On top of a wafer robot's lift tube sits the reducer that swings the arm. A part is wanted that clamps the reducer down, holds its seal and carries the pin of the arm's end stop. Heights are from the upper face of the reducer's housing.

- Housing: 110 mm diameter, 26 mm high, twelve 4.5 mm holes on a circle of 102 mm. Below it lies a cap of 128 mm with M4 threads to match.
- Turning output: 85 mm diameter, rising through the middle.
- Lip seal: 85 x 92 x 4 mm.
- The arm's underside sweeps past at 12 mm.
- Stop pin: hardened, 10 x 14 mm, 55 mm from the axis, top at 15 mm. It takes 1.8 kN from the drive and an estimated 4.4 kN in a crash, at 13.5 mm.
- The stretched arm's moment is 55 N m.
- Lift tube (128 mm) and reducer pass through a cover's hole of 131 mm, whose gap draws air in and should stay even.
- 400 a year.

The part is a ring with a skirt. Its upper flange lies on the housing, and twelve M4 screws go through ring and housing into the cap. The arm's moment adds only 2 x 55 / (12 x 0.051) = 180 N to the most loaded screw.

The skirt surrounds the reducer and continues the tube's 128 mm, so the suction gap stays 1.5 mm. It ends 0.3 mm above the cap. If it touched, the screws could clamp the skirt instead of the reducer.

The flange is 11 mm thick, 1 mm under the arm. It holds the seal in a seat 4 mm deep, sinks the screw heads and grips the pin over 10 mm. In a crash the pin's seat sees 4,400 / (10 x 10) + 6 x 4,400 x 7.5 / (10 x 10²) = 242 MPa at its edge, under the yield of 6061-T6, about 275.

Nearly everything is round about one axis, so I turn it from thick tube, which saves boring out the middle. Holes and pin seat follow on the mill. Black anodising gives a hard, clean surface.

CAD program (CadQuery, mm):

```python
"""Shoulder ring. Clamps the reducer on the cap and carries the seal; z = 0 bears on the reducer."""

import cadquery as cq

CLEAR = {2: 2.4, 2.5: 2.9, 3: 3.4, 4: 4.5, 5: 5.5, 6: 6.6, 8: 9, 10: 11}
COUNTERBORE = {3: 6, 4: 7.5, 5: 9.5, 6: 11}
PRESS = 0.04
LEAD_IN = 0.5

SHOULDER_GEAR = dict(d=110, h=26, circle=102, count=12, output=85, seal=(92, 4))
TUBE_D = 128
CAP_Z = 666
RING_TOP = 703
RING_SINK = 5.5
SHOULDER_GEAR_Z = CAP_Z + SHOULDER_GEAR["h"]
SEAL_STEP = 2
SHOULDER_STOP = dict(y=55, d=10, length=14)  # a stop pin's place from the joint's axis, its sizes


def stop_hole(stop):
    return stop["d"] - PRESS / 2


gear, top = SHOULDER_GEAR, RING_TOP - SHOULDER_GEAR_Z
gear_r, bottom = gear["d"] / 2, 0.3 - gear["h"]
seal_r, seal_z, lip_r = gear["seal"][0] / 2, top - gear["seal"][1], (gear["output"] + SEAL_STEP) / 2

part = (
    cq.Workplane("XZ")
    .polyline([(gear_r, bottom), (TUBE_D / 2, bottom), (TUBE_D / 2, top), (seal_r, top),
               (seal_r, seal_z), (lip_r, seal_z), (lip_r, 0), (gear_r, 0)])
    .close()
    .revolve(360, (0, 0), (0, 1))
)
part = part.faces(">Z").edges().fillet(LEAD_IN)
part = part.faces("<Z").edges(cq.selectors.RadiusNthSelector(0)).fillet(LEAD_IN)

part = (
    part.faces(">Z").workplane(origin=(0, 0, top))
    .polarArray(gear["circle"] / 2, 180 / gear["count"], 360, gear["count"])
    .cboreHole(CLEAR[4], COUNTERBORE[4], RING_SINK, top)
)
part = (
    part.faces(">Z").workplane(origin=(0, 0, top))
    .pushPoints([(0, SHOULDER_STOP["y"])])
    .hole(stop_hole(SHOULDER_STOP), SHOULDER_STOP["length"])
)

result = part
```
